Room air for a heat sink is drawn through slots in an instrument's side wall, and this bracket holds the fan just behind them. The wall leans inwards by 4 degrees, and the bracket's outer face must run parallel to it so that a foam frame, 108 by 88 mm outside and 84 by 64 inside, seals evenly between the two. From the middle of the face's bottom edge, the fan and the foam are centred 70 mm up the face; the fan is 60 mm square, weighs 65 g and takes 5 mm self-tapping screws on a 50 mm square. An air duct round the fan takes two 2.9 mm tapping screws level with the fan's centre, 61 mm to either side, and the floor has two M4 threads 24 mm to either side and 14 mm inwards. Yearly need: 1,500.

The load is only a small fan and a duct, so this is a light sheet part: 1.5 mm DC01, laser-cut, bent once and zinc-plated.

The face leans 4 degrees, like the wall, so the foam is squeezed about evenly. The 22 mm foot turns inwards under the fan, whose lower edge is 40 mm up, and leaves the outer side free for the foam.

The neighbours set the face's size. It is 132 mm wide, which leaves 5 mm beyond each duct screw's centre, and 115 mm high, just above the foam frame's top edge at 114.

The air hole is 57 mm across, so the 60 mm fan still has a rim to sit on, and about 4 mm of sheet is left to each fan screw hole. Those holes are 5.3 mm and the duct's are 3.2, so the screws pass freely and bite only in the plastic.

The part in OpenSCAD (millimetres):

```openscad
// Fan bracket. Leans with the left wall, so that the fan draws room air through the slots.

$fn = 96;

SIDE_LEAN = 4;
SHEET_T = 1.5;
BEND_R = 1.5;
SHEET_CORNER = 3;
FAN = 60;
FAN_PITCH = 50;
FAN_H = 70;
DUCT_SCREWS = [[-61, 0], [61, 0]];
BRACKET_FOOT = 22;
BRACKET_SCREWS = [[-24, 14], [24, 14]];
FAN_BRACKET = [132, 115];
FAN_SCREWS = [for (x = [-1, 1], y = [-1, 1]) [x * FAN_PITCH / 2, y * FAN_PITCH / 2]];
CENTRE = [[0, 0]];
FAN_HOLES = [[FAN - 3, CENTRE], [5.3, FAN_SCREWS], [3.2, DUCT_SCREWS]];
eps = 0.01;

module fan_face() {
    rotate([90 - SIDE_LEAN, 0, 0]) translate([0, FAN_H, 0]) children();
}

// Cylinders between two heights.
module rod(d, z0, z1, at = CENTRE) {
    for (p = at)
        translate([p[0], p[1], min(z0, z1)]) cylinder(d = d, h = abs(z1 - z0));
}

// Cuts the two corners at the end y of a sheet between two heights.
module corner_cut(width, y, z0, z1, r = SHEET_CORNER) {
    for (side = [0, 1])
        mirror([side, 0, 0])
            translate([width / 2 - r, y - r, z0])
                linear_extrude(z1 - z0)
                    difference() {
                        square(r + eps);
                        circle(r);
                    }
}

// A strip along x, bent up from a foot along y to a wall that leans over it.
module bent_sheet(foot, wall, width, lean, t = SHEET_T) {
    angle = 90 - lean;
    r = BEND_R + t;
    centre = [r / tan(angle / 2), r];
    steps = 24;
    bend = [for (i = [0 : steps]) 270 - i * (180 - angle) / steps];
    top = wall * [cos(angle), sin(angle)];

    difference() {
        rotate([90, 0, 90])
            linear_extrude(width, center = true)
                polygon(concat(
                    [[foot, 0]],
                    [for (a = bend) centre + r * [cos(a), sin(a)]],
                    [top, top + t * [sin(angle), -cos(angle)]],
                    [for (i = [steps : -1 : 0]) centre + BEND_R * [cos(bend[i]), sin(bend[i])]],
                    [[foot, t]]
                ));
        corner_cut(width, foot, -eps, t + eps);
        rotate([angle, 0, 0]) corner_cut(width, wall, -t - eps, eps);
    }
}

module bracket() {
    difference() {
        bent_sheet(BRACKET_FOOT, FAN_BRACKET[1], FAN_BRACKET[0], SIDE_LEAN);
        rod(4.5, -eps, SHEET_T + eps, BRACKET_SCREWS);
        fan_face()
            for (hole = FAN_HOLES)
                rod(hole[0], -SHEET_T - eps, eps, hole[1]);
    }
}

bracket();
```
